Output member of a 5:1 planetary reducer: it holds three planets and drives an overhung pinion. Heights run from the shaft's free end.

- Pinion: 30 mm bore over the first 29.5 mm, shrunk on, with an 8 × 7 × 28 key and an M8 end screw.
- Nut M35 × 1.5, from 29.5 to 38.5 mm.
- Two tapered bearings, 35 mm bore, with a spacer, from 38.5 to 82.5 mm.
- Planets: 29 mm over the tips, on 12 mm pins 22.5 mm off the axis, needing 17 mm of height with their washers. A cover with M5 screws on a 51 mm circle holds the pins' far ends.
- The sun, 20 mm across, turns in the middle. The ring gear's teeth start at 70.4 mm diameter.

Peak: 108 N m. At 4 mm height and 26.5 mm radius the pinion takes 4.05 kN tangential, 1.57 radial and 1.44 axial. Make 300 a year.

Shaft and planet cage are one piece, so no joint between them has to carry 108 N m or upset the planets' position. It is turned from 42CrMo4, bought quenched and tempered, and the pinion and bearing seats are ground.

The shaft steps up from 30.03 mm for the shrink fit to the M35 thread and the 35.015 mm journal, so each part slides over the smaller sizes. The pinion's forces bend the shaft to about 50 MPa, both at the pinion's edge and in the thread relief, which is 32.7 mm across.

The head is 66 mm across and clears the ring's teeth by 2.2 mm. Three bays of 32 mm diameter leave 1.5 mm round each planet, and the metal between them forms posts 17 mm high for the cover's screws.

The pin seats are 11.98 mm and blind, 7 mm deep in a 9 mm disc, so a pressed pin can't work through.

The model, in build123d:

```python
"""Carrier."""

import math
from build123d import *

PITCH = {5: 0.8, 6: 1.0, 8: 1.25}
TAP_DRILL = {5: 4.2, 6: 5.0, 8: 6.8}
EDGE = 0.5  # edge break and lead-in
MOUTH = 0.3  # chamfer at a hole's mouth
PIN_PRESS = 0.02
BEARING_PRESS = 0.015
PINION_L = 36
PINION_RECESS = 6
SHRINK = 0.03
KEY_W = 8
KEY_H = 7
KEY_L = 28
KEY_SUNK = 4
NOSE_H = 25
OUT_BEARING, OUT_SEAL = (35, 62, 18), (50, 65, 8)  # bore, outside, width
OUT_JOURNAL = OUT_BEARING[0] + BEARING_PRESS
SPACER_H = 8
NUT_THREAD = OUT_BEARING[0]
NUT_H = 9
NUT_LEAD = 1
LOW_BEARING_Z = OUT_SEAL[2] - NOSE_H  # the _Z heights from here to CARRIER_Z run from the housing's flange face, 55.5 above the shaft's free end
SPACER_Z = LOW_BEARING_Z + OUT_BEARING[2]
SHOULDER_Z = SPACER_Z + SPACER_H + OUT_BEARING[2]
NUT_Z = LOW_BEARING_Z - NUT_H
GEAR_M = 1
SUN_TEETH = 18
PLANET_TEETH = 27
PLANETS = 3
ORBIT = GEAR_M * (SUN_TEETH + PLANET_TEETH) / 2
PIN_D = 12
PIN_IN = 7
SHAFT_D, SHAFT_L, SHAFT_SHORT, SHAFT_THREAD = 30, 30, 0.5, 17
THREAD_L, THREAD_RELIEF_D, THREAD_RELIEF_W = 7.5, 32.7, 2.5
COLLAR_D, COLLAR_H, CARRIER_D, DISC_T = 44, 1, 66, 9
POST_H, POST_BORE, POST_PCD, POST_THREAD, BAY_R = 17, 34, 51, 12, 16
PINION_Z = NUT_Z - PINION_L
CARRIER_Z = PINION_Z + PINION_RECESS + SHAFT_SHORT
THREAD_END, JOURNAL_END = SHAFT_L + THREAD_L, SHOULDER_Z - CARRIER_Z
DISC_TOP = JOURNAL_END + COLLAR_H + DISC_T
CARRIER_H = DISC_TOP + POST_H
KEY_Z = SHAFT_L / 2
BOTTOM = (Align.CENTER, Align.CENTER, Align.MIN)


def polar(radius, angle):
    return radius * math.cos(math.radians(angle)), radius * math.sin(math.radians(angle))


def circle_of(pcd, count, first=0):
    return [polar(pcd / 2, first + k * 360 / count) for k in range(count)]


PLANET_PINS = circle_of(2 * ORBIT, PLANETS)
POST_SCREWS = circle_of(POST_PCD, PLANETS, 180 / PLANETS)


def at(origin, normal):
    """A place whose z points along normal: a hole there goes in against it."""
    return Plane(origin=origin, z_dir=normal).location


def up(points, z):
    return [at((x, y, z), (0, 0, 1)) for x, y in points]


def down(points, z):
    return [at((x, y, z), (0, 0, -1)) for x, y in points]


def chamfered_hole(places, d, depth):
    with Locations(*places):
        CounterSinkHole(d / 2, d / 2 + MOUTH, depth, 90)


def tapped_hole(places, d, depth):
    """A blind thread, drilled three pitches deeper."""
    chamfered_hole(places, d, depth)
    with Locations(*places):
        Hole(TAP_DRILL[d] / 2, depth + 3 * PITCH[d])


def broken(corners):
    """An outline of (r, z) corners; a third number chamfers that corner."""
    points = []
    for k, (r, z, *size) in enumerate(corners):
        if not size:
            points.append((r, z))
            continue
        for r2, z2, *_ in (corners[k - 1], corners[(k + 1) % len(corners)]):
            share = size[0] / math.hypot(r2 - r, z2 - z)
            points.append((r + (r2 - r) * share, z + (z2 - z) * share))
    return points


def half_section(corners):
    with BuildSketch(Plane.XZ) as section:
        with BuildLine():
            Polyline(broken(corners), close=True)
        make_face()
    return section.sketch


def groove(d, root, z, width):
    """The corners of a groove in a diameter d, met from z toward z + width."""
    return [(d / 2, z), (root / 2, z), (root / 2, z + width), (d / 2, z + width)]


def key_outline(floor, z, length, width):
    """A round-ended key along z, seen from +x."""
    with BuildSketch(Plane.YZ.offset(floor)) as outline:
        with Locations((0, z)):
            SlotOverall(length, width, rotation=90)
    return outline.sketch


CARRIER_SECTION = [(0, 0), ((SHAFT_D + SHRINK) / 2, 0, EDGE), ((SHAFT_D + SHRINK) / 2, SHAFT_L), (NUT_THREAD / 2, SHAFT_L, NUT_LEAD), (NUT_THREAD / 2, THREAD_END),
                   *groove(OUT_JOURNAL, THREAD_RELIEF_D, THREAD_END, THREAD_RELIEF_W)[1:], (OUT_JOURNAL / 2, JOURNAL_END),
                   (COLLAR_D / 2, JOURNAL_END, EDGE), (COLLAR_D / 2, DISC_TOP - DISC_T), (CARRIER_D / 2, DISC_TOP - DISC_T, EDGE),
                   (CARRIER_D / 2, CARRIER_H, EDGE), (POST_BORE / 2, CARRIER_H, EDGE), (POST_BORE / 2, DISC_TOP), (0, DISC_TOP)]
KEY_FLOOR = SHAFT_D / 2 - KEY_SUNK

with BuildPart() as carrier:
    revolve(half_section(CARRIER_SECTION))
    with Locations(up(PLANET_PINS, DISC_TOP)):
        Cylinder(BAY_R, POST_H, align=BOTTOM, mode=Mode.SUBTRACT)
    chamfered_hole(up(PLANET_PINS, DISC_TOP), PIN_D - PIN_PRESS, PIN_IN)
    tapped_hole(up(POST_SCREWS, CARRIER_H), 5, POST_THREAD)
    tapped_hole(down([(0, 0)], 0), 8, SHAFT_THREAD)
    extrude(key_outline(KEY_FLOOR, KEY_Z, KEY_L, KEY_W), KEY_H, mode=Mode.SUBTRACT)

result = carrier.part
```
